The large belt guard on the right of the engine needs a support at its rear end. It stands on the straight upper edge of a steel rail, 8 mm thick, which is our datum.

The guard is a 2 mm sheet that lies in the plane of the rail's outer face. Two M8 × 10 bolts hold it, one above the other, 130 and 158 mm above the rail's edge. They go in from outside, and nobody can reach behind them with a spanner. The guard comes off for belt service, so the threads are used again and again.

Allow for a person leaning on the guard with 300 N, square to the sheet, at the upper bolt. Engine vibration, weather. One per mower, 150 a year.

A flat upright in the plane of the rail brings its outer face level with the rail's, so the guard lies on it without packing. I cut it from 8 mm S235, the rail's own thickness, and tap both holes M8. A 10 mm bolt through the 2 mm guard then fills the full 8 mm of thread, and no nut is needed behind.

Leaning bends the post about its thin direction, worst at the foot: 300 N × 158 mm = 47 N m. The foot is 50 mm wide, which gives 47,400 / (50 × 8²/6) = 89 MPa. The moment falls with height, so the post tapers to 26 mm at the top. It ends 13 mm above the upper hole with rounded corners. The long foot also gives the weld its length.

The model, in build123d:

```python
"""Guard post."""

from build123d import *

RAIL_T = 8
DECK_Z = 290
CROSS_Z = 468
MAIN_GUARD_BOLTS = [(78, -58), (315, -48), (315, -20)]  # x, and height from CROSS_Z; the last two go into this post, the first holds the guard elsewhere


def outline(*corners):
    """A polygon; a third number rounds that corner."""
    points = [c[:2] for c in corners]
    if sum(a[0] * b[1] - a[1] * b[0] for a, b in zip(points, points[1:] + points[:1])) < 0:
        points.reverse()
    with BuildSketch(mode=Mode.PRIVATE) as shape:
        Polygon(*points, align=None)
        for corner in corners:
            if len(corner) == 3:
                fillet(shape.vertices().sort_by_distance((*corner[:2], 0))[0], corner[2])
    return shape.sketch


def holes(points, d):
    with Locations(*points):
        Circle(d / 2, mode=Mode.SUBTRACT)


bolts = [(0, CROSS_Z + z - DECK_Z) for _, z in MAIN_GUARD_BOLTS[1:]]
with BuildPart() as upright:
    with BuildSketch(Plane.XZ):
        add(outline((-25, 0), (25, 0), (13, bolts[1][1] + 13, 8), (-13, bolts[1][1] + 13, 8)))
        holes(bolts, 8)
    extrude(amount=RAIL_T / 2, both=True)

result = upright.part
```
